Needed 450 times a year: a removable cover over the electronics of a robot wrist joint, in a hall with cardboard dust and occasional splashes. It closes a round housing, 90 mm outside and 82 mm inside, whose rim is cut at 11°. Take the point where the joint's axis crosses that rim as datum. A self-adhesive foam gasket, 3 mm thick and 3.5 mm wide, lies on the rim and seals when squeezed to 2 mm. Three standoffs with M3 threads end 12.1 mm above the datum, at radius 34 mm; they stand 60°, 180° and 300° round from the rim's highest point. The screws have seals under their heads. Wire loops inside rise to 18 mm above the datum. Technicians take the cover off for service.

The cover carries no load; it has to seal and come off easily. At 450 a year a plain two-part mould pays, and ABS can be moulded in colour, so it needs no paint. The mould parts along the slanted rim, and the sides have 1.5° of draft.

The wall is 2.4 mm. The inside clears the wires at 18.6 mm above the datum, and the crown is rounded by 10 mm.

Three wells bring the screw heads down to 2 mm floors that rest on the standoffs. These floors are the stop: when the screws are tight, the rim stands 2 mm above the housing and the gasket is squeezed by a third. The screws get 0.2 N m, which presses the floors with some 330 N, or 20 N/mm² on the 17 mm² that a 5.5 mm hexagon standoff offers round the hole. From about 0.45 N m on, the ABS would yield and the rim would sink. A bead 2.8 mm high runs round the rim and stiffens the edge between the screws. The top has a shallow round field, 0.4 mm deep.

The part in CadQuery (millimetres):

```python
"""Small cap. The brief's datum is at z = 38; the rim's highest point lies toward +x."""

from math import cos, radians, sin, tan
import cadquery as cq

CLEAR = {3: 3.4, 4: 4.5, 5: 5.5, 6: 6.6, 8: 9, 10: 11}
CAP_WALL = 2.4
CAP_DRAFT = 1.5
CAP_GAP = 2
BEARING_W = 7
BOARD_T = 1.6
GUARD_T = 2
SHIELD_RIM = 3
LOWER_POST = 15
MIDDLE_POST = 10
CAP_FIELD, CAP_FIELD_DEPTH = 0.68, 0.4  # the round field on a cap: its share of the housing's diameter, unless the screw wells limit it, and its depth

r = 90 / 2
out, inset = 55, 1
rim, slant, top, crown = 38, 11, 59, 10
post_count, post_r, top_post = 3, 34, 10
gear_front, gear_depth = 15, 16
motor_stack, motor_winding = 10, 4.5

# Levels in a joint, along its axis from the middle of the side port (+x) toward the cap (+z).
face = inset - out
seat = face + gear_front
gear_end = seat + gear_depth
front_bearing = gear_end + 3
stack = front_bearing + BEARING_W + motor_winding
deck = stack + motor_stack + motor_winding + 2.5
board = deck + SHIELD_RIM + LOWER_POST
guard = board + BOARD_T + MIDDLE_POST
cap_seat = guard + GUARD_T + top_post

low = rim - 0.4 * r
lean = tan(radians(CAP_DRAFT))


def rim_plane(lift=0):
    """The slanted face that the cap sits on."""
    a = radians(slant)
    return cq.Workplane(
        cq.Plane(
            origin=(-lift * sin(a), 0, rim + lift * cos(a)),
            xDir=(cos(a), 0, sin(a)),
            normal=(-sin(a), 0, cos(a)),
        )
    )


def posts(z):
    return cq.Workplane("XY", origin=(0, 0, z)).polarArray(post_r, 180 / post_count, 360, post_count)


def cap_dome(wall=0):
    """The cap's outside, or with a wall its inside, from well below the rim."""
    dome = cq.Workplane(
        obj=cq.Solid.makeCone(
            r - 1 - wall + (rim - low) * lean,
            r - 1 - wall - (top - wall - rim) * lean,
            top - wall - low,
            pnt=cq.Vector(0, 0, low),
        )
    )
    dome = dome.faces(">Z").edges().fillet(crown - wall)
    floor = cap_seat + (0 if wall else 2)
    well = cq.Solid.makeCone(3.6 + 0.7 * wall, 3.6 + 0.7 * wall + 20 * lean, 20)
    return dome.cut(posts(floor).eachpoint(lambda loc: well.moved(loc)))  # screw wells


spread = 0.4 * r * lean

# the bead along the slanted edge
bead = cq.Workplane(
    obj=cq.Solid.makeCone(r + 0.8 + spread, r + 0.8 - spread, 0.8 * r, pnt=cq.Vector(0, 0, low))
).intersect(rim_plane(CAP_GAP).rect(4 * r, 4 * r).extrude(2.8))

cap = (
    cap_dome()
    .intersect(rim_plane(CAP_GAP).rect(4 * r, 4 * r).extrude(2 * r))
    .union(bead)
    .cut(cap_dome(CAP_WALL))
)

field = min(CAP_FIELD * r, post_r - 6)
cap = cap.cut(
    cq.Workplane(
        obj=cq.Solid.makeCone(field - 1, field, CAP_FIELD_DEPTH, pnt=cq.Vector(0, 0, top - CAP_FIELD_DEPTH))
    )
)

result = cap.cut(posts(cap_seat + 3).circle(CLEAR[3] / 2).extrude(-4))
```
